The robot column's top is still open. The roof has to close it from the back of the neck to the tip of the overhanging head, and carry its share of the bending there.

It lies on the upper edges of two side walls, whose outer faces are 510 mm apart. From the rear lower end, x forward and z up, its underside follows (0, 0), (710, 683), (1597, 683) and (1918, 368) mm. The walls' corners at the two middle points are rounded to 15 mm. The rear plate meets it at the first point.

It is welded to both walls along its whole length, from outside, because the box is closed by then. The hall has grinding dust and spatter. Quantity is 100 a year.

One plate with two bends covers the whole path. Three flat plates would need two more cross seams, right at the corners where the neck and head bend.

The material is 10 mm S235, laser-cut to a flat about 2,327 mm long and bent by 44° at each corner. The inside radius is 15 mm, one and a half times the thickness, which mild steel takes without cracking and which matches the walls.

The plate is 524 mm wide, so it stands 7 mm past each wall. That ledge gives an outside fillet weld somewhere to sit, and it absorbs small errors in the walls' distance.

There are no holes, so nothing lets dust or water in from above. The edges are broken by 0.3 mm by hand for the paint.

The part in OpenSCAD (millimetres):

```openscad
/*
Roof plate.

The origin is the middle of the underside's rear lower edge. X runs along the first leg, which is drawn flat; on the column that leg rises forward at 44 degrees.
The path's points below are measured from the floor and from the axis of the robot's base; ROOF_AT is the plate's place there, and isn't applied here.
*/

$fn = 96;
eps = 0.01;

MOUNT_Z = 3345;  // mounting face above the floor

EDGE_BREAK = 0.3;

PLATE = 10;
PLATE_R = 15;
HALF_WIDTH = 255;
LIP = 7;
REAR_X = -1578;
SOFFIT_Z = MOUNT_Z + 20;
ROOF_Z = 3680;
TIP = [340, SOFFIT_Z];
BROW = [19, ROOF_Z];
CROWN = [-868, ROOF_Z];
NAPE = [REAR_X, 2997];

half = HALF_WIDTH + LIP;
path = [NAPE, CROWN, BROW, TIP];  // (x, z) of the inner face

function along(angle) = [cos(angle), sin(angle)];
function up(angle) = [-sin(angle), cos(angle)];

// The path's corners with the first leg laid along X, and the heading of each leg
first = path[1] - path[0];
rise = atan2(first[1], first[0]);
corners = [for (p = path) [(p - path[0]) * along(rise), (p - path[0]) * up(rise)]];
headings = [for (i = [0:2]) let (leg = corners[i + 1] - corners[i]) atan2(leg[1], leg[0])];

function bend_centre(i) =
    let (before = headings[i - 1], angle = before - headings[i])
    corners[i] - PLATE_R * up(before) - PLATE_R * tan(angle / 2) * along(before);

// Points at a height above the inner face, and a distance past the plate's ends
function rear(height, past = 0) = corners[0] + height * up(headings[0]) - past * along(headings[0]);
function front(height, past = 0) = corners[3] + height * up(headings[2]) + past * along(headings[2]);

// The line that runs at a height above the inner face, round both bends
function bent_line(height, past) = [
    rear(height, past),
    for (i = [1, 2])
        let (turn = headings[i] - headings[i - 1], steps = ceil($fn * abs(turn) / 360))
        for (k = [0:steps])
            bend_centre(i) + (PLATE_R + height) * up(headings[i - 1] + turn * k / steps),
    front(height, past)
];

function reversed(points) = [for (i = [len(points) - 1:-1:0]) points[i]];

// An XZ profile between two values of y
module across(y0, y1) {
    translate([0, y1, 0])
        rotate([90, 0, 0])
            linear_extrude(y1 - y0)
                children();
}

// Everything under the bent line, down to the chord between its ends
module under(height, y0, y1) {
    across(y0, y1)
        polygon(bent_line(height, 50));
}

// The plate's length, with broken edges at both ends and some room above and below
module ends() {
    inset = -EDGE_BREAK - eps;
    across(-half - 1, half + 1)
        polygon(concat(
            bent_line(-eps, inset),
            [front(EDGE_BREAK), front(PLATE - EDGE_BREAK)],
            reversed(bent_line(PLATE + eps, inset)),
            [rear(PLATE - EDGE_BREAK), rear(EDGE_BREAK)]
        ));
}

module outside() {
    hull() {
        under(PLATE - EDGE_BREAK, -half, half);
        under(PLATE, -half + EDGE_BREAK, half - EDGE_BREAK);
    }
}

module inside() {
    under(0, -half - 1, half + 1);
    // broken edges along the sides
    for (side = [0, 1])
        mirror([0, side, 0])
            hull() {
                under(-eps, 0, half - EDGE_BREAK - eps);
                under(EDGE_BREAK + eps, half + eps, half + 1);
            }
}

module roof_plate() {
    intersection() {
        ends();
        difference() {
            outside();
            inside();
        }
    }
}

roof_plate();
```
